The hip end of a bedside leg exerciser rests on the mattress through this lower cover, which takes up to 200 N from a steel chassis plate above it. Heights are from the bed, lengths from the housing's nose, widths from the centreline. The plate's underside is at 8.5 mm, with M4 threads at (±117, 65) and (±88, 135). Stick-on feet 3 mm high go at (±117, 65), 20 mm across, and at (±101, 173), 12 mm across. The upper cover, 187 mm long and 272 mm wide, meets this one at 20.5 mm. Its screw bosses end at 53 mm over (±72, 34) and at 48 mm over (±68, 109). A sliding rail 120 mm wide, from 11 to 53.5 mm high, enters at the nose. Two 15 mm tubes pass the rear wall at ±49.5 mm, 21 mm high. Tools must be simple two-part ones; 1,500 a year.

A shallow tray with several heights inside suits injection moulding, here in flame-retardant ABS. The walls are 3 mm with 1.5° of draft.

The load should not bend the floor. Bosses therefore rise to the chassis directly above the front feet, and small pads do the same near the rear feet. The feet sit in pockets 1 mm deep, and the front ones hide two of the four countersunk screws.

The upper cover's bosses end high above the floor. Hollow posts reach up to them, so short 13 mm screws go in from below.

The openings for rail and tubes leave 0.8 mm of play underneath, and at the seam 1.9 mm beside the rail and 1.2 mm beside the tubes, since the rail slides here. Their sides slope 3° from the seam, so that the tool can open without slides. A tongue 2.5 mm high on the rim locates the upper cover. Its ends stand back 0.5 mm from the openings' edges at the seam, and slope away from there. If they followed the openings, which narrow again above the seam, they would lean over them by 0.13 mm at the rail and 0.17 mm at the tubes, and would catch on the tool.

The part in CadQuery (millimetres):

```python
"""Hip bottom: z = 0 is the bed, and the housing's nose lies at y = 763."""

from math import acos, atan2, cos, dist, radians, sin, sqrt, tan
import cadquery as cq


def pairs(*points):
    """Each point and its image on the other side of the machine."""
    return [(hand * p[0], *p[1:]) for p in points for hand in HANDS]


HANDS = (1, -1)  # +x side, -x side
WALL, DRAFT, SHUT_OFF = 3, 1.5, 3
LIP_H = 2.5
LIP_IN = 1.6
LIP_BACK = 0.5  # from the openings' edges at the seam to the ends of the tongue
WELL_D = 7.6
WELL_WALL = 2
WELL_FLOOR = 2.5
RAIL_HALF = 60
RAIL_Z = (11, 53.5)
RAIL_TOP_R, RAIL_FOOT_R = 13, 9
GUIDE_X, GUIDE_Z, GUIDE_Y = 49.5, 21, (660, 897)
GUIDE_D = 15
HIP_FLOOR, HIP_SEAM, HIP_PLAY = 2, 20.5, 0.8
HIP_Y, HIP_HALF, HIP_NOSE_R = (763, 950), 115, 138
FORK_Y, FORK_R, FORK_TIP_R = 958, 90, 9
HIP_EDGE = 4.5
EAR_AT = (80, 828)
EAR_R = 56
EAR_COVE = 4
HIP_SCREWS = pairs((72, 797, 53), (68, 872, 48))
HIP_FEET, HIP_FOOT_D, HIP_FOOT_H = pairs((117, 828)), 20, 3
HIP_HOLE_D, HIP_SINK = 4.8, 2.2  # ISO 273 coarse for M4, countersunk
TIP_FEET, TIP_FOOT_D = pairs((101, 936)), 12
HIP_FIXINGS = [*HIP_FEET, *pairs((88, 898))]
HIP_PLATE_T = 5
HIP_PLATE_X = 109
HIP_PLATE_Z = GUIDE_Z - GUIDE_D / 2 - HIP_PLATE_T
HIP_BEND_X = HIP_PLATE_X - 2 * HIP_PLATE_T


def peg(x, y, z0, z1, d, draft=1.0):
    """An upright boss or core pin that is d across at z0 and narrows toward z1."""
    return cq.Solid.makeCone(d / 2, d / 2 - (z1 - z0) * tan(radians(draft)), z1 - z0, cq.Vector(x, y, z0), cq.Vector(0, 0, 1))


def well(x, y, floor, top, d=WELL_D, seat=WELL_FLOOR):
    """A hollow post that takes a screw from below: its outside, and the hole in it."""
    flare = 2 * (top - floor) * tan(radians(0.8))
    hole = cq.Workplane(obj=peg(x, y, floor - 1, top - seat, d + flare, 0.8)).union(
        peg(x, y, top - seat - 1, top + 1, d / 2 + 0.3)
    )
    return peg(x, y, floor + 1, top, d + 2 * WELL_WALL + flare, 0.8), hole


def toward(a, b, r):
    """The point at distance r from a, on the way to b."""
    t = r / dist(a, b)
    return (a[0] + (b[0] - a[0]) * t, a[1] + (b[1] - a[1]) * t)


def bend(centre, start, end):
    """The start, middle and end of an arc of less than half a turn."""
    chord = ((start[0] + end[0]) / 2, (start[1] + end[1]) / 2)
    return start, toward(centre, chord, dist(centre, start)), end


def hip_outline(by=0.0):
    """The hip housing at its seam, moved in."""
    nose, fork = (0, HIP_Y[0] + HIP_NOSE_R), (0, FORK_Y)

    # centres of the coves before and behind the ear
    reach, near, span = HIP_NOSE_R + EAR_COVE, EAR_R + EAR_COVE, dist(nose, EAR_AT)
    angle = atan2(EAR_AT[1] - nose[1], EAR_AT[0]) - acos((reach**2 + span**2 - near**2) / (2 * reach * span))
    front = (reach * cos(angle), nose[1] + reach * sin(angle))
    back_x = HIP_HALF + EAR_COVE
    back = (back_x, EAR_AT[1] + sqrt(near**2 - (back_x - EAR_AT[0]) ** 2))

    # centres of the rounds at the fork's tip
    tip_y = HIP_Y[1] - FORK_TIP_R
    outer = (HIP_HALF - FORK_TIP_R, tip_y)
    inner = (sqrt((FORK_R + FORK_TIP_R) ** 2 - (FORK_Y - tip_y) ** 2), tip_y)

    side, end = HIP_HALF - by, HIP_Y[1] - by
    nose_end = toward(nose, front, HIP_NOSE_R - by)
    ear_start, ear_end = [toward(EAR_AT, cove, EAR_R - by) for cove in (front, back)]
    bay_end = toward(fork, inner, FORK_R + by)
    arcs = [
        bend(front, nose_end, ear_start),
        bend(EAR_AT, ear_start, ear_end),
        bend(back, ear_end, (side, back[1])),
        bend(outer, (side, tip_y), (outer[0], end)),
        bend(inner, (inner[0], end), bay_end),
    ]
    lines = [((side, back[1]), (side, tip_y)), ((outer[0], end), (inner[0], end))]

    plan = cq.Sketch()
    plan = plan.arc((-nose_end[0], nose_end[1]), (0.0, HIP_Y[0] + by), nose_end)
    plan = plan.arc(bay_end, (0.0, FORK_Y - FORK_R - by), (-bay_end[0], bay_end[1]))
    for hand in HANDS:
        for arc in arcs:
            plan = plan.arc(*[(hand * x, y) for x, y in arc])
        for line in lines:
            plan = plan.segment(*[(hand * x, y) for x, y in line])
    return plan.assemble()


def hip_tray(depth, lip=0.0):
    """The lower shell's body, that far under its skin."""
    return (
        cq.Workplane("XY", origin=(0, 0, HIP_SEAM + lip))
        .placeSketch(hip_outline(depth - lip * tan(radians(DRAFT))))
        .extrude(HIP_FLOOR + depth - HIP_SEAM - lip, taper=DRAFT)
        .faces("<Z")
        .edges()
        .fillet(HIP_EDGE - depth)
    )


def hip_lip():
    """The tongue on the lower shell's rim, before the shell is hollowed."""
    return cq.Workplane("XY", origin=(0, 0, HIP_SEAM)).placeSketch(hip_outline(LIP_IN)).extrude(LIP_H, taper=2)


def hip_mouth():
    """The opening that two shells leave round the rail, drafted from their seam."""
    y0, y1 = HIP_Y[0] - 3, HIP_Y[0] + 22
    half, low, high = RAIL_HALF + HIP_PLAY, RAIL_Z[0] - HIP_PLAY, RAIL_Z[1] + HIP_PLAY
    lean = tan(radians(SHUT_OFF))
    wide = half + lean * max(high - RAIL_TOP_R - HIP_SEAM, HIP_SEAM - low - RAIL_FOOT_R)
    top, foot = (wide - lean * (high - HIP_SEAM), high), (wide - lean * (HIP_SEAM - low), low)
    return (
        cq.Workplane("XZ", origin=(0, y1, 0))
        .polyline([pairs(foot)[1], foot, (wide, HIP_SEAM), *pairs(top), (-wide, HIP_SEAM)])
        .close()
        .extrude(y1 - y0)
        .edges("|Y").edges(">Z")
        .fillet(RAIL_TOP_R)
        .edges("|Y").edges("<Z")
        .fillet(RAIL_FOOT_R)
    )


def guide_way(hand):
    """The opening that both hip shells leave round a guide tube, in the bay of the fork, drafted from their seam."""
    x, r = hand * GUIDE_X, GUIDE_D / 2 + HIP_PLAY
    wide = r + r * tan(radians(SHUT_OFF))
    low, high = GUIDE_Z - r, GUIDE_Z + r
    return (
        cq.Workplane("XZ", origin=(x, GUIDE_Y[1], 0))
        .polyline([(r, low), (wide, HIP_SEAM), (r, high), (-r, high), (-wide, HIP_SEAM), (-r, low)])
        .close()
        .extrude(GUIDE_Y[1] - FORK_Y + FORK_R)
        .edges("|Y").edges("<Z or >Z")
        .fillet(GUIDE_D / 2)
    )


def lip_gap(way):
    """The gap in the tongue over an opening, which is widest at the seam; it widens upward, so that the tool can open."""
    box, top = way.val().BoundingBox(), HIP_SEAM + LIP_H + 1
    back = LIP_BACK + (top - HIP_SEAM) * tan(radians(SHUT_OFF))
    return (
        cq.Workplane("XY", origin=((box.xmin + box.xmax) / 2, (box.ymin + box.ymax) / 2, top))
        .rect(box.xlen + 2 * back, box.ylen)
        .extrude(HIP_SEAM - top, taper=SHUT_OFF)
    )


def make_hip_bottom():
    posts, holes = zip(*[well(x, y, HIP_FLOOR, z) for x, y, z in HIP_SCREWS])
    shell = hip_tray(0).union(hip_lip()).cut(hip_tray(WALL, LIP_H))
    for post in posts:
        shell = shell.union(post)
    for x, y in HIP_FIXINGS:
        shell = shell.union(peg(x, y, HIP_FLOOR + 2, HIP_PLATE_Z, 13, 3))
    for x, y in pairs((HIP_BEND_X - 2, TIP_FEET[0][1])):  # pads between the chassis and the last feet
        shell = shell.union(peg(x, y, HIP_FLOOR + 2, HIP_PLATE_Z, 6, 3))

    ways = [hip_mouth(), *[guide_way(hand) for hand in HANDS]]
    for opening in [*holes, *ways, *[lip_gap(way) for way in ways]]:
        shell = shell.cut(opening)

    for d, spots in ((HIP_FOOT_D, HIP_FEET), (TIP_FOOT_D, TIP_FEET + HIP_FIXINGS[2:])):
        shell = shell.cut(
            cq.Workplane("XY", origin=(0, 0, HIP_FOOT_H)).pushPoints(spots).circle(d / 2 + 0.3).extrude(-2)
        )

    screw = (
        cq.Workplane("XZ")
        .polyline([
            (0, 0),
            (HIP_HOLE_D / 2 + HIP_SINK, 0),
            (HIP_HOLE_D / 2, HIP_SINK),
            (HIP_HOLE_D / 2 + 0.15, 8),
            (0, 8),
        ])
        .close()
        .revolve(360, (0, 0, 0), (0, 1, 0))
    )
    for x, y in HIP_FIXINGS:
        shell = shell.cut(screw.translate((x, y, HIP_FOOT_H)))
    return shell


result = make_hip_bottom()
```
